- Stops loose wires from touching the spinning commutator of a small 90 V motor, at up to 6,500 rpm.
- Datum: the brushes' common axis, where it crosses the shaft; x runs along the shaft toward the rear bearing.
- Commutator: 22 diameter, x −7 to 7.
- Winding end: tapers from 32 diameter at x −20 to 20 at x −11.
- The fixed magnet ring has a steel shell with a bore of 50, which ends at x −15. Its two magnets reach in to 36.8 diameter and end at x −18.
- The cast rear wall stands at x 10 in the middle. Its draft brings it to x 9.6 at 16 from the centre along the brushes' axis.
- Two brush holders, 11.95 diameter, point at the shaft from opposite sides; their inner ends are 13 from its centre. They are fixed in the motor's housing.
- Wires, 1.5 thick, pass 20 or more from the shaft's centre.
- Warm air with carbon dust.
- Yearly need: 400.

A sleeve round the commutator does the job, and the brush holders can carry it. I saw it from phenolic tube, which insulates and won't soften in a warm motor as many plastics would.

The tube is 32 outside with a 1.5 wall. Its 29 bore clears the commutator by 3.5 all round, and its outside stays 4 inside the nearest wires. It runs from x −14 to 9, past both ends of the commutator. That leaves 1 to the rear wall in the middle and 0.6 beside the brushes. A tube that ended at 9.5 would have only 0.1 there, and a cast wall can be further out than that.

The front stays open. Between the sleeve's edge and the magnets there is a way of at least 4.7, where a loose wire can reach the spinning winding, and then slip under the sleeve through a gap of 2.5. The wires beside that edge must be stuck to the housing's side wall with epoxy before the magnet ring goes in.

Two opposite 12 mm holes let the brush holders through. The holders reach in past the wall, to 13 from the centre, so they stop the sleeve from sliding along the shaft or turning with it. They don't stop it from sliding along the holders: after 2.5 it rubs on the spinning winding. So its rear edge is stuck to the rear wall with a bead of thick epoxy, which fills the gap there. The bead is put on before the sleeve goes in, and the sleeve kept centred on the shaft's axis while that sets.

The part in build123d (millimetres):

```python
"""Commutator guard. The brush holders pass through it, along X. Z is the brief's x, and the brief's datum lies at z = 186."""

import math
from collections import namedtuple
from build123d import *

BRUSH_U = 186
GUARD_D, GUARD_WALL, GUARD_U = 32, 1.5, (172, 195)  # keeps the wires off the commutator; its rear edge is glued to the cast rear wall
X, Y, Z = Vector(1, 0, 0), Vector(0, 1, 0), Vector(0, 0, 1)
COARSE = {2: 0.4, 3: 0.5, 4: 0.7, 5: 0.8, 6: 1, 8: 1.25, 10: 1.5, 12: 1.75}


def at(origin, axis=Z, x=None):
    """A place whose Z is the axis."""
    return Plane(origin, x_dir=x or (Y if abs(Vector(axis).X) > 0.99 else (X - axis * axis.X)), z_dir=axis).location


def outline(points, plane=Plane.XY):
    """A closed outline through points (x, y), or (x, y, radius) at a rounded corner."""
    corners = []
    for before, point, after in zip(points[-1:] + points[:-1], points, points[1:] + points[:1]):
        here = Vector(*point[:2])
        back, on = (Vector(*before[:2]) - here).normalized(), (Vector(*after[:2]) - here).normalized()
        if len(point) < 3 or not point[2]:
            corners.append([here])
            continue
        half = math.radians(back.get_angle(on)) / 2
        reach, rise = point[2] / math.tan(half), point[2] / math.sin(half) - point[2]
        corners.append([here + back * reach, here + (back + on).normalized() * rise, here + on * reach])
    edges = []
    for corner, following in zip(corners, corners[1:] + corners[:1]):
        if len(corner) == 3:
            edges.append(Edge.make_three_point_arc(*corner))
        if (following[0] - corner[-1]).length > 1e-6:
            edges.append(Edge.make_line(corner[-1], following[0]))
    return plane * Face(Wire(edges))


def rounded_box(x0, y0, x1, y1, radius=0):
    return [(x0, y0, radius), (x1, y0, radius), (x1, y1, radius), (x0, y1, radius)]


def half_section(points):
    return outline(points, Plane.XZ)


Bore = namedtuple("Bore", "kind at along d depth pitch sink", defaults=(None, 0))


def thread_pitch(hole):
    return hole.pitch or COARSE[hole.d]


def pilot(hole):
    """Diameter and depth of the drill that goes first."""
    if hole.kind == "tap":
        return round(hole.d - thread_pitch(hole) + 0.01, 1), hole.depth + 2.2 * thread_pitch(hole)
    return (round(hole.d - (0.2 if hole.d < 13 else 0.5), 1), hole.depth + 0.6) if hole.kind == "ream" else (hole.d, hole.depth)


def flat_bottomed(hole):
    return hole.kind in ("flat", "bore") or hole.kind == "tap" and hole.d > 14


def holes(bores):
    """Cuts these holes from the part that is being built."""
    for hole in bores:
        d, depth = pilot(hole)
        point = 0 if flat_bottomed(hole) else d / 2 / math.tan(math.radians(59))
        sink = hole.sink or (hole.d + 0.8) * (hole.kind in ("ream", "bore"))
        mouth = [(sink / 2, 0), (hole.d / 2, (sink - hole.d) / 2)] if sink > hole.d else [(hole.d / 2, 0)]
        floor = [(d / 2, hole.depth), (d / 2, depth)] if depth > hole.depth else []
        with Locations(at(hole.at, Vector(hole.along).normalized())):
            add(Solid.revolve(half_section([(0, 0), *mouth, (hole.d / 2, hole.depth), *floor, (0, depth + point)]), 360, Axis.Z), mode=Mode.SUBTRACT)


GUARD_HOLES = [Bore("drill", (way * GUARD_D / 2, 0, BRUSH_U), -X * way, 12, 4) for way in (-1, 1)]

with BuildPart() as guard:
    revolve(half_section(rounded_box(GUARD_D / 2 - GUARD_WALL, GUARD_U[0], GUARD_D / 2, GUARD_U[1])), Axis.Z)
    holes(GUARD_HOLES)

result = guard.part
```
